The last gear of a 2 g RC servo carries the arm and turns the angle sensor without play; heights count from its underside. A pinion 4.2 mm away (11 teeth, module 0.2, 20°, shift +0.5, up to height 2.55) drives it at 2.73:1, with 15 mN·m at stall, in a room of 3.44 mm radius, while the sensor's 0.8 mm shaft, with a flat 0.2 mm from its axis toward 180°, ends at height 1.85 and must take a 20 N thumb push. Below this gear, on the same shaft, the second gear of the train and a washer need 0.15 mm of end play. The cover above has stop blocks 20° wide at ±90°, from height 2.1 to 2.65 and out to radius 2.8 mm, for ±70° of travel, then a 4.1 mm bore up to 3.35; the arms need a 30-tooth, 3.9 mm spline 0.12 mm deep, ending near height 6, with a 1.2 mm centre screw, and pull sideways with 2.5 N. Yearly need: 200,000.

Wheel, stops, journal and spline in one moulding cost no joints. Acetal is chosen because it is tough, slides well in a plastic bore and hardly swells.

The wheel has 30 teeth of module 0.2 over a 2 mm face. At stall they carry 15/3 = 5 N, an estimated 28 MPa at the root against a yield of 65. The teeth are long, with an addendum of 1.2 modules, so they stay in mesh if the centres spread.

Two 20° lugs at 0° and 180° share a stop load and reach the blocks after 70°. They end 0.1 mm below the cover and so keep the gear down. The 4.05 mm neck leaves 0.05 mm of play in the bore.

The D-shaped socket is 1.85 mm deep, and its floor stops on the shaft's end, which takes the thumb push. Two crush ribs press the flats together and remove play from the feedback. The 0.9 mm screw pilot ends 1.2 mm above the socket. The underside has three shallow wells that keep torn gates below the face.

The model, in CadQuery:

```python
"""Output gear, with its underside at z = 0.
UPPER_SEAM, TOWER_TOP, TOWER_UNDER, SPLINE_TOP and the names in _Z count from the bottom of the servo's case instead."""

from math import acos, cos, degrees, radians, sin, sqrt, tan
import cadquery as cq

UPPER_SEAM = 10.3
TOWER_TOP = 16.9
WALL = 0.6
SLIP = 0.02
CLEAR = 0.15  # by which the stop lugs are sunk into the neck
RING_H = 0.1
LAST_MODULE = 0.2
PRESSURE_ANGLE = 20
OUTPUT_WHEEL = 30
ROOT_ROUND = 0.3
WHEEL_FORM = (0, 1.2, 1.2)
BACKLASH = 0.01  # in each mesh
SHAFT_D = 0.8  # the potentiometer's
RUNNING = 0.02
END_PLAY, SECOND_END_PLAY = 0.1, 0.15  # over the gears on the pinion's axis and over the output's lugs; over the second gear
FACE = 0.8
LAST_FACE = 2.0
PINION_FACE = 1.1
LEAD_IN = 0.2
WELLS, WELL_R, WELL_D, WELL_DEPTH = 3, 1.7, 0.7, 0.1  # the gates lie sunk under each wheel
STAGE = FACE + 2 * END_PLAY  # from wheel to wheel
FIRST_Z = UPPER_SEAM + END_PLAY  # the undersides of the stack follow from here
SECOND_Z = FIRST_Z + STAGE
WASHER_Z = SECOND_Z + FACE + PINION_FACE
WASHER_T = 0.2
OUTPUT_Z = WASHER_Z + WASHER_T + SECOND_END_PLAY
TOWER_UNDER = TOWER_TOP - WALL
SPLINE_TOP, SPLINE_D, SPLINE_TEETH, SPLINE_DEPTH, SPLINE_BEVEL, NECK_D = 19.7, 3.9, 30, 0.12, 0.2, 4.05
ARM_PILOT_D, ARM_PILOT_MOUTH, ARM_PILOT_CONE = 0.9, 1.3, 0.6
ARM_PILOT_DEPTH, SOCKET_DEPTH, KEY_CRUSH, KEY_RIB, KEY_ANGLE = 3.0, 1.85, 0.04, 0.2, 50
LUG_ANGLE = 20
LUG_R = 2.65
POT_SHAFT_FLAT = 0.2


def polar(radius, angle):
    return radius * cos(radians(angle)), radius * sin(radians(angle))


def tooth_radii(module, teeth, form):
    """Root and tip."""
    shift, addendum, dedendum = form
    return module * (teeth / 2 + shift - dedendum), module * (teeth / 2 + shift + addendum)


def gear_outline(module, teeth, form, turn=0):
    """Involute spur teeth with round roots; the first is centred on +x, or so many degrees past it."""
    pitch, pressure = module * teeth / 2, radians(PRESSURE_ANGLE)
    base, (root, tip) = pitch * cos(pressure), tooth_radii(module, teeth, form)

    def half_tooth(radius):
        roll = acos(min(base / radius, 1))
        at_pitch = (2 * form[0] * module * tan(pressure) - BACKLASH / 2) / (2 * pitch)
        return 90 / teeth + degrees(at_pitch + tan(pressure) - pressure - tan(roll) + roll)

    foot = root + ROOT_ROUND * module
    flank = [foot + (tip - foot) * (k / 4) ** 1.5 for k in range(5)]
    step = 360 / teeth
    outline = cq.Workplane().moveTo(*polar(foot, turn - half_tooth(foot)))
    for k in range(teeth):
        centre = turn + k * step
        up = [polar(r, centre - half_tooth(r)) for r in flank]
        down = [polar(r, centre + half_tooth(r)) for r in reversed(flank)]
        outline = (
            outline.threePointArc(up[1], up[2])
            .threePointArc(up[3], up[4])
            .lineTo(*down[0])
            .threePointArc(down[1], down[2])
            .threePointArc(down[3], down[4])
            .threePointArc(polar(root, centre + step / 2), polar(foot, centre + step - half_tooth(foot)))
        )
    return outline.close()


def spline_outline(z):
    """The round-toothed spline that takes the arm."""
    step, tip = 360 / SPLINE_TEETH, SPLINE_D / 2
    middle = tip - SPLINE_DEPTH / 2
    outline = cq.Workplane(origin=(0, 0, z)).moveTo(*polar(middle, -step / 4))
    for k in range(SPLINE_TEETH):
        for centre, crest in ((k * step, tip), ((k + 0.5) * step, tip - SPLINE_DEPTH)):
            outline = outline.threePointArc(polar(crest, centre), polar(middle, centre + step / 4))
    return outline.close()


neck_top, top = TOWER_TOP + RING_H - OUTPUT_Z, SPLINE_TOP - OUTPUT_Z

# A wheel with a gap on the x axis. A ring of wells in its underside keeps the torn gates below the face
well = cq.Solid.makeCone(WELL_D / 2, WELL_D / 2 - WELL_DEPTH, WELL_DEPTH)
wells = cq.Workplane().polarArray(WELL_R, 0, 360, WELLS).eachpoint(lambda loc: well.moved(loc))
wheel = gear_outline(LAST_MODULE, OUTPUT_WHEEL, WHEEL_FORM, 180 / OUTPUT_WHEEL).extrude(LAST_FACE).cut(wells)

# Two stop lugs that share a twist by hand; their tops keep the gear down
lug_root = NECK_D / 2 - CLEAR
lug = (
    cq.Workplane(origin=(0, 0, LAST_FACE))
    .moveTo(*polar(lug_root, -LUG_ANGLE / 2))
    .lineTo(*polar(LUG_R, -LUG_ANGLE / 2))
    .threePointArc((LUG_R, 0), polar(LUG_R, LUG_ANGLE / 2))
    .lineTo(*polar(lug_root, LUG_ANGLE / 2))
    .threePointArc((lug_root, 0), polar(lug_root, -LUG_ANGLE / 2))
    .close()
    .extrude(TOWER_UNDER - END_PLAY - OUTPUT_Z - LAST_FACE)
)

neck = (
    cq.Workplane(origin=(0, 0, LAST_FACE))
    .circle(NECK_D / 2)
    .extrude(neck_top - LAST_FACE)
    .edges(">Z")
    .chamfer((NECK_D - SPLINE_D) / 3)
)

# The ring that bevels the upper end of the spline's teeth
end_bevel = (
    cq.Workplane("XZ")
    .polyline([
        (SPLINE_D / 2 - SPLINE_BEVEL, top),
        (SPLINE_D / 2 + SLIP, top - SPLINE_BEVEL),
        (SPLINE_D / 2 + SLIP, top),
    ])
    .close()
    .revolve(360, (0, 0, 0), (0, 1, 0))
)
spline = spline_outline(neck_top).extrude(top - neck_top).cut(end_bevel)

arm_pilot = (
    cq.Workplane("XZ")
    .polyline([
        (0, top),
        (ARM_PILOT_MOUTH / 2, top),
        (ARM_PILOT_D / 2, top - ARM_PILOT_CONE),
        (ARM_PILOT_D / 2, top - ARM_PILOT_DEPTH),
        (0, top - ARM_PILOT_DEPTH),
    ])
    .close()
    .revolve(360, (0, 0, 0), (0, 1, 0))
)

# Socket: its floor stops on the end of the potentiometer's shaft, which leaves the second gear its end play.
# Two crush ribs hold the flats together, so the feedback has no play
socket_r = (SHAFT_D + RUNNING) / 2
half_flat = sqrt(socket_r**2 - POT_SHAFT_FLAT**2)
socket = (
    cq.Workplane()
    .moveTo(-POT_SHAFT_FLAT, -half_flat)
    .threePointArc((socket_r, 0), (-POT_SHAFT_FLAT, half_flat))
    .close()
    .extrude(SOCKET_DEPTH)
)
ribs = (
    cq.Workplane()
    .polarArray(SHAFT_D / 2 - KEY_CRUSH + KEY_RIB, -KEY_ANGLE, 2 * KEY_ANGLE, 2)
    .polygon(4, 2 * KEY_RIB)
    .extrude(SOCKET_DEPTH)
)
lead_in = cq.Workplane(obj=cq.Solid.makeCone(SHAFT_D / 2 + LEAD_IN, POT_SHAFT_FLAT - SLIP, 2 * LEAD_IN))

result = (
    wheel.union(lug)
    .union(lug.rotate((0, 0, 0), (0, 0, 1), 180))
    .union(neck)
    .union(spline)
    .cut(arm_pilot)
    .cut(socket.cut(ribs))
    .cut(lead_in)
)
```
